A removable sensing unit hangs in the top of a seabed hood, and this plate closes the hood's eight-sided peak around it. The peak's sloping walls face 0° and every 45° from there, and end under the plate, with their outer faces 379 mm from the centre. The unit's flange and cover, both 480 mm in diameter, sink into the plate from above. Underneath hang three seat segments of 280 mm outside radius, held by nine M8 screws on a 262 mm radius: at 90°, 210° and 330°, and 40° either side of each. An ROV works over the top, so no screw may stand proud. It can pull the unit up with 500 N and twist it with 142 N m. The plate lives in seawater with anodes; 12 are needed a year.

Screw heads decide the thickness. An M8 countersink, 17.9 mm wide over a 9 mm hole, is 4.5 mm deep. In 5 mm plate only 0.5 mm would remain under it; 12 mm leaves 7.5 mm. Pull and twist are small for such a plate.

It is S355, laser cut to an octagon 766 mm across flats. That overhangs the walls by about 4 mm and gives the weld a ledge. The round opening is 488 mm, so the 480 mm unit has 4 mm all round after it has been centred. From there to the flats 139 mm of plate remains, wide enough for the seat segments below.

The nine holes are cut by the laser, then countersunk from above in a jig. Their heads stay 9 mm from the opening's edge. Paint and the anodes protect the steel.

The model, in CadQuery:

```python
"""Top plate."""

from math import cos, radians, sin
import cadquery as cq


def sind(angle):
    return sin(radians(angle))


def cosd(angle):
    return cos(radians(angle))


TOP_T = 12
TOP_FLAT = 383
OCTANT = 22.5
COWL_D = 480
APERTURE = COWL_D + 8
SEAT_SCREW_R = 262
SEAT_SCREWS = (-40, 0, 40)
BLOCKS = (90, 210, 330)


def polar(r, angle):
    return (r * cosd(angle), r * sind(angle))


def countersunk(points, d, sink=0):
    """A clearance hole at each location, for an ISO 10642 head that lies sink below the face."""
    return points.cskHole(CLEAR[d], SUNK_HEAD * d + 2 * sink, 90)


CLEAR = {3: 3.4, 4: 4.5, 5: 5.5, 6: 6.6, 8: 9}
SUNK_HEAD = 2.24  # ISO 10642 head, in diameters
SEAT_HOLES = [polar(SEAT_SCREW_R, lock + angle) for lock in BLOCKS for angle in SEAT_SCREWS]

plate = (
    cq.Workplane("XY")
    .polyline([polar(TOP_FLAT / cosd(OCTANT), OCTANT + 45 * i) for i in range(8)])
    .close()
    .circle(APERTURE / 2)
    .extrude(TOP_T)
)
plate = countersunk(
    plate.faces(">Z").workplane(origin=(0, 0, TOP_T)).pushPoints(SEAT_HOLES), 8
)

result = plate
```
